Controllers and relays on a glass lifter sit in a sheet-steel box on its mast, open on one side. The opening's outer edge measures 165 × 355 mm. Just inside the rim are six M6 threaded tabs: from the opening's centre they lie at 69.5 mm to either side, at mid-height and 164.5 mm above and below. A sheet canopy lies flat on the box's top and juts 4 mm past the rim, over the closure's upper edge. A closure is wanted that presses a 3 mm foam gasket, 24 mm wide round the edge, down to 2 mm and keeps out dust and splashes. Service staff open it with a hand tool. 150 machines a year.

The threaded tabs lie inside the rim, so the cover can be a flat plate that lands on the gasket; it needs no folded lip to locate it. I laser-cut it from 2 mm DC01 and paint it.

It follows the box's outline, 165 mm wide with 3 mm corners, so nothing sticks out to catch a sleeve. At the top it stops 1 mm short, for a height of 354 mm: at the full 355 mm its edge would touch the canopy's underside with no gap, and paint or a slightly distorted box would make it jam. The gasket can keep the full height, as foam gives where it meets the canopy. The holes would take the lid upside down too, and its full edge would then touch, so a small arrow, painted on the outside and left out of the model, shows the way up. The six holes are 6.6 mm for M6 screws, which lets them find the welded tabs despite some distortion. The screws at mid-height halve the long side to 164.5 mm between fixings. That is what allows a flat 2 mm sheet to hold the soft foam down without stiffening folds.

The model, in CadQuery:

```python
"""Case lid."""

import cadquery as cq

CLEAR = {3: 3.4, 4: 4.5, 5: 5.5, 6: 6.6, 8: 9, 10: 11, 12: 13}
SHEET = 2
TAB = 22
CASE_X = (-248, -83)
CASE_Z = (-680, -325)
CANOPY_GAP = 1  # between the lid's top edge (+y) and the canopy
SIDES = (-1, 1)

CASE_W = CASE_X[1] - CASE_X[0]
CASE_L = CASE_Z[1] - CASE_Z[0]
CASE_TABS = [(i * (CASE_W / 2 - SHEET - TAB / 2), j * (CASE_L / 2 - SHEET - TAB / 2)) for i in SIDES for j in (-1, 0, 1)]

result = (
    cq.Workplane("XY")
    .center(0, -CANOPY_GAP / 2)
    .rect(CASE_W, CASE_L - CANOPY_GAP)
    .extrude(SHEET)
    .edges("|Z")
    .fillet(3)
    .cut(cq.Workplane("XY").pushPoints(CASE_TABS).circle(CLEAR[6] / 2).extrude(SHEET))
)
```
